Water at 250 bar, about 75 L/min, has to cross the drive section of a tunnelling head to the cleaning jets at its front, past a main bearing and a gear housing where a leak would ruin the grease. Measured back from the floor of a 16.5 mm socket, 12 mm deep, in the jets' manifold, the line passes 17 mm holes from 57 to 147 mm, a bulkhead with a 16.2 mm hole to 243 mm, and 22 mm holes through bearing, housing and cover to 467 mm, behind which a hose needs about 30 mm to connect. One is fitted in each head, 12 a year.

Any joint between the bulkhead and the cover would sit beside the bearing, so the line is one unbroken tube, 497 mm long. It can be welded at the manifold and at the bulkhead, and it runs free through the 22 mm holes behind. Its rear end stands 30 mm out of the cover for the hose.

The bulkhead's hole calls for 16 mm outside. With a 3 mm wall the bore is 10 mm, and the peak stress at 250 bar is 25 × (8² + 5²) / (8² − 5²) = 57 MPa, low for S355. Water runs at about 16 m/s, which costs a bar or two over half a metre, under 1% of the supply.

Nothing needs machining: the tube is sawn square at both ends. It goes in unpainted, because the bulkhead's weld lies about 243 mm along it and the 16.2 mm hole leaves only 0.1 mm a side for paint. Behind the bulkhead it is painted after welding, all but the last 30 mm, which stay bare for the hose.

The model, in OpenSCAD:

```openscad
// Jet line. One unbroken tube takes the jets' 250 bar through bulkhead, bearing and gear cover.

$fn = 96;

jet_line_d = 16;
jet_line_wall = 3;
jet_line_ends = [373, 870];

module ring(outside, inside) {
    difference() {
        circle(d = outside);
        circle(d = inside);
    }
}

length = jet_line_ends[1] - jet_line_ends[0];

linear_extrude(height = length)
    ring(jet_line_d, jet_line_d - 2 * jet_line_wall);
```
